The base carries the plate-moving half of a benchtop dispensing robot and hides its wiring; 30 are needed a year. Measured from the middle of its front edge (x right, y rearward), it takes four posts with feet of 22 x 29 mm at x ±217, y 23.5 and 223.5, each placed by two 4 mm dowels and held by two M4 x 20 screws from below, and an arm column of 74 x 61 mm centred at x 2, its front at y 239. Under its top it houses a 96 x 56 mm circuit board, 1.6 thick, whose 12.5 mm high socket faces rearward at x 132, and leads to a cable chain whose M3 screw is at x -237, y 193.5. A driver must reach two belt screws from below at x 210.5 and 223.5, y 199. Two 4 mm dowels place the arm column, and four M4 x 16 screws hold it from below. Leads rise through grommets in 12 mm holes, at x 2, y 275 inside the column and at x 156, y 225. A 1 mm bottom plate on eight M3 screws closes the underside. The moving frame and loaded table, about 4 kg, run 160 mm out past the front edge, in a wet laboratory or cold room.

The posts set how straight the shafts run, so I want one stiff piece with every dowel hole cut in one set-up: a 490 x 302 x 23 mm plate of 6061-T6, milled and black anodised.

The board sets the depth. On 2.5 mm bosses, board and socket need 2.5 + 1.6 + 12.5 = 16.6 mm, so the pockets are 17 deep under a 6 mm deck. Three pockets with 8 mm ribs between them take out about 4.7 kg of the solid plate's 9.2. What remains, about 4.5 kg, steadies the overhanging table.

Outside the pockets, 50 mm of material stays at each side for the posts. Their screw heads sink 11 mm, which leaves 12 under the head and 8 mm of an M4 x 20 in the foot. A duct 21 mm wide links the pockets to the chain. Two 6.5 mm holes let the driver through, and the top edges are bevelled 0.8.

The part in CadQuery (millimetres):

```python
"""Base."""

import math
import cadquery as cq

PITCH = {2: 0.4, 2.5: 0.45, 3: 0.5, 4: 0.7}
CLEARANCE = {2: 2.4, 2.5: 2.9, 3: 3.4, 4: 4.5}
COUNTERBORE = {2.5: 5.3, 3: 6, 4: 8}
DRILL_POINT = 118
LEAD_IN = 0.3
REAM_STOCK, REAM_ROOM = 0.2, 0.6  # a pilot hole is so much smaller and deeper
PRESS = 0.03  # a reamed seat under a pressed pin
BASE_W, BASE_D, BASE_T, BASE_EDGE = 490, 302, 23, 0.8
POCKET_DEPTH, POCKET_R = 17, 9
POCKET_X = [(-195, -70), (-62, 62), (70, 195)]
POCKET_Y = (24, 296)
DUCT_Y, DUCT_END = (187, 208), -242
SOCKET_MOUTH, BOSS_D = 60, 7
GROMMETS = [(2, 275), (156, 225)]
GROMMET_D = 12
CHAIN_HOLE, CHAIN_HOLE_D = (-234.5, 202), 11
BOTTOM_SCREWS = [(x, y) for x in (-201, 201) for y in (50, 286)] + [(x, y) for x in (-66, 66) for y in (15, 160)]
LOADER_BOARD = (132, 295)
ACCESS_D = 6.5  # for a driver to the screws of the Y belt's clamp
SIDE_X = 217
REAR_SHAFT_Y = 199
FRONT_POST_Y, REAR_POST_Y = 23.5, 223.5
POST_SCREW_Y, POST_SCREW_SUNK = 9, 11
DOWEL_D = 4
DOWEL_IN = 4
POST_DOWELS = [(-7, -10), (7, 10)]  # they place a post and set its bore along the shaft
CLAMP_SCREWS = 13
CHAIN_X = -237
LINK_PITCH = 15
CHAIN_START_Y = 201
CHAIN_SCREW_Y = CHAIN_START_Y - LINK_PITCH / 2
BOX_X, BOX_Y = 2, 239
BOX_W = 74
BOX_ROOM = 48
CHEEK_X = (BOX_W + BOX_ROOM) / 4
BOX_SCREWS_Y = (11, 49)
BOX_DOWEL_Y = 30
BOARD_HOLES = [(x, y) for x in (-42, 42) for y in (-16, -50)]
BOSS_H = 2.5
UP = 1
DOWN = -1


def area(x, y):
    """A block as high as the pockets are deep."""
    return (
        cq.Workplane("XY")
        .moveTo(sum(x) / 2, sum(y) / 2)
        .rect(x[1] - x[0], y[1] - y[0])
        .extrude(POCKET_DEPTH)
    )


def point_length(d):
    return d / 2 / math.tan(math.radians(DRILL_POINT / 2))


def sink(points, z, way, wall):
    """The tools for a hole at each point; wall lists (radius, depth) from the mouth to the bottom."""
    profile = [(0, 0)] + [(r, way * depth) for r, depth in wall]
    if wall[-1][0]:
        profile.append((0, way * wall[-1][1]))
    tool = cq.Workplane("XZ").polyline(profile).close().revolve(360, (0, 0, 0), (0, 1, 0)).val()
    return (
        cq.Workplane("XY", origin=(0, 0, z))
        .pushPoints(points)
        .eachpoint(lambda loc: tool.moved(loc), useLocalCoordinates=True)
    )


def tap(points, z, way, d, depth):
    core, drilled = d - PITCH[d], depth + 2 * PITCH[d]
    bottom = [(core / 2, depth), (core / 2, drilled), (0, drilled + point_length(core))]
    return sink(points, z, way, [(d / 2, 0), (d / 2, depth)] + bottom)


def ream(points, z, way, d, depth, blind=False):
    pilot, drilled = round(d - REAM_STOCK, 1), depth + REAM_ROOM
    bottom = [(pilot / 2, depth), (pilot / 2, drilled), (0, drilled + point_length(pilot))]
    return sink(points, z, way, [(d / 2 + LEAD_IN, 0), (d / 2, LEAD_IN), (d / 2, depth)] + bottom * blind)


POSTS = [(x, y) for y in (FRONT_POST_Y, REAR_POST_Y) for x in (-SIDE_X, SIDE_X)]
POST_SCREWS = [(x, y + dy) for x, y in POSTS for dy in (-POST_SCREW_Y, POST_SCREW_Y)]
POST_PINS = [(x + dx, y + dy) for x, y in POSTS for dx, dy in POST_DOWELS]
BOX_SCREWS = [(BOX_X + dx, BOX_Y + y) for dx in (-CHEEK_X, CHEEK_X) for y in BOX_SCREWS_Y]
BOX_DOWELS = [(BOX_X + dx, BOX_Y + BOX_DOWEL_Y) for dx in (-CHEEK_X, CHEEK_X)]
LOADER_BOARD_HOLES = [(LOADER_BOARD[0] + x, LOADER_BOARD[1] + y) for x, y in BOARD_HOLES]


def make_base():
    base = (
        cq.Workplane("XY")
        .box(BASE_W, BASE_D, BASE_T, centered=(True, False, False))
        .edges("|Z")
        .chamfer(BASE_EDGE)
        .faces(">Z")
        .edges()
        .chamfer(BASE_EDGE)
    )

    # Pockets for the looms and the board, a duct to the cable chain, and a mouth for the D socket
    pockets = area((DUCT_END, POCKET_X[2][0]), DUCT_Y)
    for x in POCKET_X:
        pockets = pockets.union(area(x, POCKET_Y))
    pockets = (
        pockets.edges("|Z")
        .filter(
            lambda e: abs(e.Center().x) > POCKET_X[2][1] - 1
            or not POCKET_Y[0] + 1 < e.Center().y < POCKET_Y[1] - 1
        )
        .fillet(POCKET_R)
    )
    mouth = (LOADER_BOARD[0] - SOCKET_MOUTH / 2, LOADER_BOARD[0] + SOCKET_MOUTH / 2)
    base = base.cut(pockets.union(area(mouth, (POCKET_Y[1], BASE_D))))
    base = (
        base.edges("|Z")
        .edges(cq.selectors.BoxSelector((mouth[0] - 1, BASE_D - 1, 0), (mouth[1] + 1, BASE_D + 1, BASE_T)))
        .chamfer(BASE_EDGE)
    )

    bosses = (
        cq.Workplane("XY", origin=(0, 0, POCKET_DEPTH - BOSS_H))
        .pushPoints(LOADER_BOARD_HOLES)
        .circle(BOSS_D / 2)
        .extrude(BOSS_H)
    )
    base = base.union(bosses)
    base = base.cut(tap(LOADER_BOARD_HOLES, POCKET_DEPTH - BOSS_H, UP, 3, 5.5))
    base = base.cut(tap(BOTTOM_SCREWS, 0, UP, 3, 6))

    bottom = cq.Workplane("XY")
    top = cq.Workplane("XY", origin=(0, 0, BASE_T))
    deck = BASE_T - POCKET_DEPTH
    base = (
        base.copyWorkplane(bottom)
        .pushPoints(POST_SCREWS)
        .circle(COUNTERBORE[4] / 2)
        .cutBlind(POST_SCREW_SUNK)
    )
    base = base.copyWorkplane(top).pushPoints(POST_SCREWS).hole(CLEARANCE[4])
    base = base.copyWorkplane(top).pushPoints(BOX_SCREWS).hole(CLEARANCE[4], deck)
    base = base.copyWorkplane(top).pushPoints(GROMMETS).hole(GROMMET_D, deck)
    chain_r = CHAIN_HOLE_D / 2
    base = base.cut(
        sink([CHAIN_HOLE], BASE_T, DOWN, [(chain_r + LEAD_IN, 0), (chain_r, LEAD_IN), (chain_r, deck)])
    )
    base = base.copyWorkplane(top).pushPoints([(CHAIN_X, CHAIN_SCREW_Y)]).hole(3, deck)
    base = (
        base.copyWorkplane(top)
        .pushPoints([(SIDE_X + x, REAR_SHAFT_Y) for x in (-CLAMP_SCREWS / 2, CLAMP_SCREWS / 2)])
        .hole(ACCESS_D)
    )
    base = base.cut(ream(POST_PINS, BASE_T, DOWN, DOWEL_D - PRESS, DOWEL_IN, blind=True))
    base = base.cut(ream(BOX_DOWELS, BASE_T, DOWN, DOWEL_D - PRESS, deck))
    return base


result = make_base()
```
